A mower's engine drives its 1,300 W generator by one V-belt, section A (13 x 8). The engine's pulley has a pitch diameter of 100 and turns at 3,200 rpm; the generator wants 4,000. Design the pulley for the generator's shaft, which points down.

Heights are from the ground. The belt's middle runs at 180. The shaft is 16.98 in diameter, from a shoulder at 196 down to its end at 171, with a key 5 x 5 x 20 centred at 184. An M6 screw in the shaft's end, with a 22 mm washer, must clamp the pulley against the shoulder. A guard leaves a radius of 50 free round the shaft, and nothing of the pulley may hang below 168. Grass dust, some water, belt changes by a dealer. 500 a year.

The speeds fix the pitch diameter: 100 × 3,200 / 4,000 = 80. An A belt's pitch line lies 3.3 under its top, so the rim is 86.6 across.

A belt closes up as it bends, so on this small pulley the groove has 34°, not the belt's own 40°. It is 12 deep for a belt 8 high; the belt wedges on its flanks and never touches the floor.

The rim runs from 170 to 190, with 3.5 mm of land on each side of the groove. A boss 44 across carries on up to the shoulder at 196. At the bottom the pulley stands 1 mm beyond the shaft's end, so the washer presses on the pulley and not on the shaft.

The generator gives 1,300 W; at an efficiency of about 80% it takes 1,300 / 0.8 = 1,625 W from the belt. The torque is only 1,625 W / 419 rad/s = 3.9 N m, well within a 5 mm key. I turn it from C45 bar, which wears slowly under gritty belts, and broach the keyway right through. Zinc plated.

The part in build123d (millimetres):

```python
"""Generator pulley."""

import math
from build123d import *

Z = Vector(0, 0, 1)
KEY_DEPTHS = {4: (2.5, 1.8), 5: (3, 2.3), 6: (3.5, 2.8), 8: (4, 3.3)}  # in the shaft, in the hub
CRANK_SHOULDER = 196
BELT_Z, PULLEY_BOTTOM, PULLEY_RIM, PULLEY_BOSS_D = 180, 170, 20, 44
GROOVE_DEEP, GROOVE_ANGLE = 12, 34  # ISO 4183, section A, for pulleys up to 118
GENERATOR_SHAFT = 17
GENERATOR_KEY = (5, 5, 20)
V_BELT_W = 13  # width across the top
V_BELT_PITCH_H = 3.3  # pitch line below the top
V_BELT_D1 = 80  # pitch diameter of the generator's pulley


def outline(*corners):
    """A face through corners (x, y), or (x, y, radius) where the corner is rounded."""
    points, ends, edges = [Vector(c[0], c[1]) for c in corners], [], []
    for k, corner in enumerate(corners):
        here = points[k]
        back, ahead = (points[k - 1] - here).normalized(), (points[(k + 1) % len(points)] - here).normalized()
        radius, half = corner[2] if len(corner) > 2 else 0, math.radians(back.get_angle(ahead)) / 2
        ends.append((here + back * (radius / math.tan(half)), here + (back + ahead).normalized() * (radius / math.sin(half) - radius), here + ahead * (radius / math.tan(half))) if radius else (here,))
    for k, end in enumerate(ends):
        if (end[0] - ends[k - 1][-1]).length > 1e-6:
            edges.append(Edge.make_line(ends[k - 1][-1], end[0]))
        if len(end) > 1:
            edges.append(Edge.make_three_point_arc(*end))
    return Face(Wire(edges))


def turned(*profile, mode=Mode.ADD, about=(0, 0)):
    """Revolves a profile of (radius, z) about an upright axis."""
    revolve(Pos(*about) * (Plane.XZ * outline(*profile)), Axis((*about, 0), Z), mode=mode)


def block(xs, ys, zs, radius=0, mode=Mode.ADD):
    """A box between the given limits, with its upright edges rounded."""
    face = outline(*[(x, y, radius) for x, y in ((xs[0], ys[0]), (xs[1], ys[0]), (xs[1], ys[1]), (xs[0], ys[1]))])
    extrude(Pos(0, 0, zs[0]) * face, amount=zs[1] - zs[0], dir=Z, mode=mode)


def keyway_reach(key, bore):
    return bore / 2 + KEY_DEPTHS[key[0]][1]


def keyway(key, bore, low, high):
    block((0, keyway_reach(key, bore)), (-key[0] / 2, key[0] / 2), (low, high), mode=Mode.SUBTRACT)


def groove_profile(pitch_d):
    """An A-section groove to ISO 4183, from below: (radius, z)."""
    r, mouth = pitch_d / 2 + V_BELT_PITCH_H, V_BELT_W / 2
    floor = mouth - GROOVE_DEEP * math.tan(math.radians(GROOVE_ANGLE / 2))
    return [(r, BELT_Z - mouth), (r - GROOVE_DEEP, BELT_Z - floor), (r - GROOVE_DEEP, BELT_Z + floor), (r, BELT_Z + mouth)]


pitch_d = V_BELT_D1
bore = GENERATOR_SHAFT
key = GENERATOR_KEY

r, top = pitch_d / 2 + V_BELT_PITCH_H, PULLEY_BOTTOM + PULLEY_RIM
with BuildPart() as wheel:
    turned((bore / 2, PULLEY_BOTTOM), (r, PULLEY_BOTTOM), *groove_profile(pitch_d), (r, top), (PULLEY_BOSS_D / 2, top), (PULLEY_BOSS_D / 2, CRANK_SHOULDER), (bore / 2 + 0.5, CRANK_SHOULDER), (bore / 2, CRANK_SHOULDER - 0.5))
    keyway(key, bore, PULLEY_BOTTOM, CRANK_SHOULDER)

result = wheel.part
```
